Please design the bracket that holds a plastic rear mudguard on a tipping utility vehicle. Two carry each mudguard, so 40 a year.

Datum: the top face and centreline of the frame rail, which is 50 mm wide and 60 mm high.
- The mudguard's flat top lies 40 mm above the datum. It is fixed at 90 and 220 mm outboard by M6 screws that come up from below, where the tyre leaves no room for anything thicker than a screw head.
- The bed's runner lies over the rail, out to 20 mm from the centreline.
- The bed's underside is 60 mm above the datum.

Someone will lean on the mudguard: allow 300 N down at the outer screw of each bracket. Mud, stones and water all the time.

The runner blocks the top of the rail, so the bracket has to start on the rail's outer side and turn outward above the mudguard.

One strip of S355, 6 mm thick and 60 wide, is laser-cut and bent once. Its upright leg covers the upper 50 mm of the rail's side and leaves 10 mm below for the weld. The flange lies on the mudguard's top, reaches 240 mm from the centreline and ends 14 mm below the bed.

The screws come from below, so the flange carries the threads: two holes tapped M6, one diameter deep, with no nuts to hold.

At the bend, 300 N x 192 mm is 58 N m. On 60 x 6 mm that makes 160 MPa, less than half of yield.

The part in build123d (millimetres):

```python
"""Mudguard arm. Welded to the outside of the upper rail and bent over the mudguard; about the rail's top."""

import math
from build123d import *

UPPER_BOX = (50, 60, 3)
UPPER_X = 380
UPPER_TOP = 705
MUDGUARD_ARM_T = 6
MUDGUARD_BOLT_XS = (470, 600)
MUDGUARD_TOP = 745  # close under the bed: a tyre rises to 720 when the axle rolls from stop to stop


def outline(corners):
    """A flat outline through corners (u, v), or (u, v, radius) where they are rounded."""
    points, edges, stops = [Vector(corner[:2]) for corner in corners], [], []
    for before, point, after, corner in zip(points[-1:] + points, points, points[1:] + points[:1], corners):
        back, ahead, radius = (before - point).normalized(), (after - point).normalized(), sum(corner[2:])
        half = math.radians(back.get_angle(ahead)) / 2
        stops.append((point + back * radius / math.tan(half), point + ahead * radius / math.tan(half)))
        if radius:
            edges.append(Edge.make_tangent_arc(stops[-1][0], -back, stops[-1][1]))
    edges += [Edge.make_line(a[1], b[0]) for a, b in zip(stops, stops[1:] + stops[:1])]
    face = Face(Wire(edges))
    return face if face.normal_at().Z > 0 else -face


def slab(corners, plane, thickness, mode=Mode.ADD):
    """Extrudes an outline evenly to both sides of the plane."""
    extrude(plane.offset(-thickness / 2) * outline(corners), thickness, dir=plane.z_dir, mode=mode)


def drill(places, d, length=30):
    """Holes through whatever lies within half the length of each place."""
    with Locations(*places):
        Cylinder(d / 2, length, mode=Mode.SUBTRACT)


def fold(thickness, path, width, plane=Plane.YZ, radius=None):
    """Adds sheet whose middle runs along the path, with one inside radius at every bend."""
    radius = radius or 1.5 * thickness
    points = [Vector(p) for p in path]
    ways = [(b - a).normalized() for a, b in zip(points, points[1:])]
    faces = {1: [], -1: []}
    for point, before, after in zip(points, ways[:1] + ways, ways + ways[-1:]):
        across = (before + after).rotate(Axis.Z, 90) / (1 + before.dot(after)) * thickness / 2
        bend = before.cross(after).Z
        for side, face in faces.items():
            corner = point + across * side
            face.append((corner.X, corner.Y, *[radius + thickness * (bend * side < 0)] * (abs(bend) > 1e-6)))
    slab(faces[1] + faces[-1][::-1], plane, width)


side, high = (UPPER_BOX[0] + MUDGUARD_ARM_T) / 2, MUDGUARD_TOP + MUDGUARD_ARM_T / 2 - UPPER_TOP
with BuildPart() as arm:
    fold(MUDGUARD_ARM_T, [(side, -50), (side, high), (MUDGUARD_BOLT_XS[1] + 20 - UPPER_X, high)], 60, Plane.XZ)
    drill([Pos(x - UPPER_X, 0, high) for x in MUDGUARD_BOLT_XS], 6)

result = arm.part
```
